A whip aerial is bolted through the sloping side of a drone's body, but its stub and nut need square faces to clamp on. This part gives them.

- The wall (rubber, then a plastic frame) measures about 9 mm along the stub's axis. Its surface is tilted 40 degrees from square to that axis.
- The aerial has an M6 stub 28 mm long. Outside, it sits on a sealing washer 12 mm across, 1.15 mm thick when squeezed.
- Inside, a thin nut of 8 mm across flats and 2 mm thick holds it.
- The aerial weighs 22 g, with a whip of 140 mm that hands will catch on.
- Sea spray outside, dry electronics inside.
- The hole in the wall will be made to suit. 200 are needed a year.

Clamping on a slope would bend the stub and leave the washer open on one side, so a plain sleeve crosses the wall and offers a square face at each end.

Its diameter is 12 mm, to match the sealing washer. Across that width a 40 degree slope shifts the wall by 12 × tan 40 = 10 mm. With 9 mm of wall the sleeve must be at least 19 mm long. The stub allows 28 - 1.15 - 2 = 24.85 mm. I choose 23 mm, which clears the slope at both ends and leaves almost 2 mm of thread past the nut.

The 6.4 mm bore passes the M6 stub freely. The wall of 2.8 mm takes the nut's pull and a caught whip, which a soft plastic sleeve would creep under. It is turned from 6061-T6 bar and anodised against salt, with 0.3 mm chamfers on all four rims.

Washer and nut grip only the sleeve, not the wall, and a plain sleeve could slide or turn in its hole and let spray in round it. So it is glued into the plastic frame, in a hole of 12.1 mm, with the glue unbroken all round.

The model, in CadQuery:

```python
"""Aerial bush."""

import cadquery as cq

LEAD_IN = 0.3
AERIAL_BUSH_D = 12
AERIAL_BUSH_LONG = 23
AERIAL_STUB = 6

result = (
    cq.Workplane("XY")
    .circle(AERIAL_BUSH_D / 2)
    .circle((AERIAL_STUB + 0.4) / 2)
    .extrude(AERIAL_BUSH_LONG)
    .edges("%CIRCLE")
    .chamfer(LEAD_IN)
)
```
